This part keeps a robot's battery down and in place at the side where the pack comes out, and is taken off to change it. From the centre of the battery tray's top, the pack's side stands at y = 128 mm and its top at z = 205.2 mm; two posts at x = ±35, y = 146 take M6 screws through the tray, and a shelf that reaches over the pack from the other side ends at y = 95. The body's frame begins at y = 161, with an opening 135 mm wide in x; in a buffer stop the 18 kg pack tips and lifts this part with 160 N. The pack lies on a solid rubber mat, 114 × 246 × 4 mm, which this part and the shelf are to squeeze by 0.8 mm; two openings in the tray leave 16 000 mm² of it backed. The robot works in a mine with firedamp, so no light metal may lie where the rail or a falling tool could strike it. The place is enclosed and dry, and 60 are made a year.

One Z-shaped strip does the job: a foot on the posts, an upright beside the pack, and a lip over its top. Only two screws hold it.

Inside the closed body nothing can strike it, so light metal is allowed: 2 mm 5052-H32, which bends to a 2 mm radius. At 110 mm wide it spans both screws and passes the opening.

The upright stands 2.5 mm off the pack. The lip reaches 28 mm over the pack and stops 5 mm short of the shelf. With 160 N at the lip's very end, the foot sees most, at the edge of the screw heads: 160 × 41/73 = 90 MPa, under half of the alloy's yield. The mat's squeeze comes on top, and it rules out solid rubber: at about 3 MPa that needs at least 0.8/4 × 3 × 16 000 = 9.6 kN, but even with the load at the pack's edge, 13 mm from the screw heads, the foot yields at 193 × 73/13 = 1.1 kN. The strap would bend and the mat wouldn't. So the mat's designer is asked for a soft foam instead, in the same 114 × 246 × 4 mm, that gives 0.8 mm at 15 to 25 kPa; over solid rubber this strap mustn't be screwed down. At 15 kPa it bears 240 N, more than the pack's weight of 177 N, so the pack stays held. At 25 kPa, less that weight, each side holds (400 − 177)/2 = 112 N, and with the 160 N the foot has 272 × 41/73 = 153 MPa, under the yield of 193. The lip's height leaves the foam its 3.2 mm under the pack. The foot ends at y = 158, 3 mm inside the frame. It is laser cut, bent and powder coated.

The part in FreeCAD (millimetres):

```python
"""Battery strap."""

import FreeCAD as App
import Part
from FreeCAD import Vector


def grid(x, y, at=(0, 0)):
    """Four points, x and y to each side of a centre."""
    return [(at[0] + i * x, at[1] + j * y) for i in (-1, 1) for j in (-1, 1)]


CLEAR = {3: 3.4, 4: 4.5, 5: 5.5, 6: 6.6, 8: 9, 10: 11, 12: 13.5, 16: 17.5}
BATTERY = (124, 256, 202)
BATTERY_FEET = grid(35, 146)
STRAP_W = 110
STRAP_T = 2
MAT_T, MAT_SQUEEZE = 4, 0.8  # for a mat of soft foam: solid rubber would bend the strap
STRAP_H = BATTERY[2] + MAT_T - MAT_SQUEEZE
COMPUTER_EARS = [(0, -85), (0, 85)]


def outline(*corners, x=0):
    """A closed face across X through square corners (y, z, r), with r for a radius or 0."""
    points = [Vector(x, y, z) for y, z, r in corners]
    edges = []
    for i, (y, z, r) in enumerate(corners):
        p, after = points[i], (i + 1) % len(points)
        u = (points[i - 1] - p).normalize()
        v = (points[after] - p).normalize()
        if r:
            middle = p + (u + v) * (r * (1 - 0.5 ** 0.5))
            edges.append(Part.Arc(p + u * r, middle, p + v * r).toShape())
        edges.append(Part.LineSegment(p + v * r, points[after] - v * corners[after][2]).toShape())
    return Part.Face(Part.Wire(edges))


def battery_keeper(end):
    """A Z that stands on two posts and reaches over the pack as far as end."""
    half, brim, top = BATTERY[1] / 2 + 2 * STRAP_T + 0.5, BATTERY_FEET[-1][1] + 12, STRAP_H + STRAP_T
    inner, outer = STRAP_T, 2 * STRAP_T  # bend radii
    section = outline(
        (brim, STRAP_T, 0),
        (half, STRAP_T, inner),
        (half, top, outer),
        (end, top, 0),
        (end, top - STRAP_T, 0),
        (half - STRAP_T, top - STRAP_T, inner),
        (half - STRAP_T, 0, outer),
        (brim, 0, 0),
        x=-STRAP_W / 2,
    )
    part = section.extrude(Vector(STRAP_W, 0, 0))
    for x, y in BATTERY_FEET[1::2]:
        part = part.cut(Part.makeCylinder(CLEAR[6] / 2, STRAP_T, Vector(x, y, 0)))
    return part


def make_battery_strap():
    """With the body's side panel and this strap off, and the pack's plugs drawn, the pack slides out"""
    return battery_keeper(COMPUTER_EARS[1][1] + 15)


result = make_battery_strap()
Part.show(result)
```
